Copper wire in a motor's slots must be kept from the iron, which is earthed. The drive feeds it pulses from a 560 V link.
- Slot, measured from the motor's axis: flat floor at 32 mm, 11.6 mm wide; top at 21.5 mm, 5.9 mm wide; straight flanks; floor corners 0.5 mm radius.
- The slot opens to the bore through a mouth 2.4 mm wide. A winding needle 1.4 mm wide travels through it along the whole slot. After winding, a film wedge 5 mm wide is pushed in between wire and mouth, and keeps the wire in the slot.
- The iron stack is 74.9 mm long. Beyond each end the wire runs straight on for 3 mm, then turns over the round back of an end insulator, whose flanks stand flush with the tooth's.
- The piece is pushed in from one end before winding, and has to stay open by itself. Resin is poured round it later.
- Winding temperature up to 135 °C.
- 12,000 a year.

Every 0.1 mm of insulation takes room from copper, so a film beats a moulded part here. I use polyester film 0.25 mm thick, faced with aramid paper for the temperature. It is cut flat on a steel-rule die and creased hot over a form, so that it springs open against the iron.

One strip covers the floor, both flanks and the backs of the tooth tips. Its two lips stop 1.7 mm apart, which leaves the needle 0.15 mm on each side and hides the iron's edges from the wire. The length is 80.9 mm: the stack plus a 3 mm cuff at each end, so that the path from wire to iron goes round the cuff. The outer bends have a 0.6 mm radius, slightly more than the slot's corners, so the film lies against floor and flanks without being held off by the corner.

The part in FreeCAD (millimetres):

```python
"""Slot liner."""

import math
import FreeCAD as App
import Part
from FreeCAD import Vector

TEETH = 12
SHEET_T = 0.35
SHEETS = 214
STACK_L = SHEETS * SHEET_T
TOOTH_PITCH = 360 / TEETH
TOOTH_W = 5.4
SLOT_TOP = 21.5
SLOT_FLOOR = 32
LINER_T, LINER_R, CUFF = 0.25, 0.35, 3  # the liner covers floor, flanks and the backs of the tips, and stands out by its cuff at both ends
LINER_L = STACK_L + 2 * CUFF
NEEDLE_GAP = 1.7


def section(corners):
    """A closed outline; a third number rounds its corner."""
    points = [Vector(c[0], c[1], 0) for c in corners]
    bends = []
    for i, corner in enumerate(corners):
        p = points[i]
        if len(corner) < 3:
            bends.append([p])
            continue
        radius = corner[2]
        back = (points[i - 1] - p).normalize()
        ahead = (points[(i + 1) % len(points)] - p).normalize()
        half_angle = back.getAngle(ahead) / 2
        reach = radius / math.tan(half_angle)
        middle = p + (back + ahead).normalize() * (radius / math.sin(half_angle) - radius)
        bends.append([p + back * reach, middle, p + ahead * reach])
    edges = []
    for i, bend in enumerate(bends):
        if len(bend) == 3:
            edges.append(Part.Arc(*bend).toShape())
        edges.append(Part.LineSegment(bend[-1], bends[(i + 1) % len(bends)][0]).toShape())
    return Part.Face(Part.Wire(edges))


HALF_PITCH = math.radians(TOOTH_PITCH / 2)


def both_sides(half):
    return [*half, *[(c[0], -c[1], *c[2:]) for c in half[::-1]]]


def slot_corners(inset, radius):
    """The top and floor corners on the -y side of a slot that lies along +x, inset from the iron."""
    return [(x, (TOOTH_W / 2 + inset) / math.cos(HALF_PITCH) - x * math.tan(HALF_PITCH), radius) for x in (SLOT_TOP + inset, SLOT_FLOOR - inset)]


def liner_side(inset):
    return both_sides([(SLOT_TOP + inset, -NEEDLE_GAP / 2), *slot_corners(inset, LINER_R + LINER_T - inset)])


def make_slot_liner():
    return section([*liner_side(0), *liner_side(LINER_T)[::-1]]).extrude(Vector(0, 0, LINER_L))


result = make_slot_liner()
Part.show(result)
```
